Each feedthrough has two of these spring contacts, one on each end of its centre rod. That makes 800 a year.

The contact takes a plug pin of 1.35 mm at its mouth, which is the datum, and must grip it by its own spring. At 12.0 mm it meets the shoulder of the 2.4 mm rod, from which a spigot 1.40 mm across reaches 2 mm into the contact. An alumina insulator surrounds each; the tighter one has a bore of 2.8 mm for the first 8.0 mm and 2.45 mm beyond.

It carries 3 A. It has to keep its grip after a hundred bakes at 450 °C, with the plug removed, and one of the two is in ultra-high vacuum, so it must not trap gas.

Keeping a spring at 450 °C rules out the usual copper alloys. Cold-drawn alloy 625 holds, and nickel plating gives it a better contact surface.

The socket is 2.3 mm across, which slides in the narrower insulator bore. Two crossed slits, 0.4 mm wide and 8 mm long, make four fingers and let gas out. The throat is 1.15 mm, so the pin spreads each finger by 0.1 mm. The pin bears 1 mm in, which leaves a 7 mm lever. Stress at the root is 3 × 207,000 × 0.1 × 0.27 / 7² = 340 MPa, well within the cold-drawn alloy, and each finger presses with about 1 N. Spread, the tips measure some 2.5 mm and stay clear of the ceramic.

Behind the throat the bore is 1.45 mm and fits the spigot. A 60° lead-in, 1.65 mm wide, catches a pin that is slightly off centre.

It is turned and drilled whole, since fingers would flinch from the drill, and slit afterwards.

The model, in build123d:

```python
"""Socket."""

from math import radians, tan
from build123d import *

SOCKET_D, SOCKET_L, SOCKET_BORE = 2.3, 12, 1.45
THROAT_D, THROAT_L, LEAD_IN_D, LEAD_IN_ANGLE = 1.15, 1, 1.65, 60
LEAD_IN_APEX = LEAD_IN_D / 2 / tan(radians(LEAD_IN_ANGLE / 2))
SLIT_W, SLIT_L = 0.4, 8


def boss(d, start, end, mode=Mode.ADD):
    with Locations((0, 0, (start + end) / 2)):
        Cylinder(d / 2, end - start, mode=mode)


def bore(d, start, end):
    boss(d, start, end, Mode.SUBTRACT)


def half_section(*corners):
    """A polygon from (diameter, z), to revolve."""
    Polygon(*[(d / 2, z) for d, z in corners], align=None)


with BuildPart() as socket:
    boss(SOCKET_D, 0, SOCKET_L)
    bore(THROAT_D, 0, SOCKET_L)
    bore(SOCKET_BORE, THROAT_L, SOCKET_L)
    with BuildSketch(Plane.XZ):
        half_section((0, 0), (LEAD_IN_D, 0), (0, LEAD_IN_APEX))
    revolve(axis=Axis.Z, mode=Mode.SUBTRACT)
    with BuildSketch():
        Rectangle(2 * SOCKET_D, SLIT_W)
        Rectangle(SLIT_W, 2 * SOCKET_D)
    extrude(amount=SLIT_L, mode=Mode.SUBTRACT)

result = socket.part
```
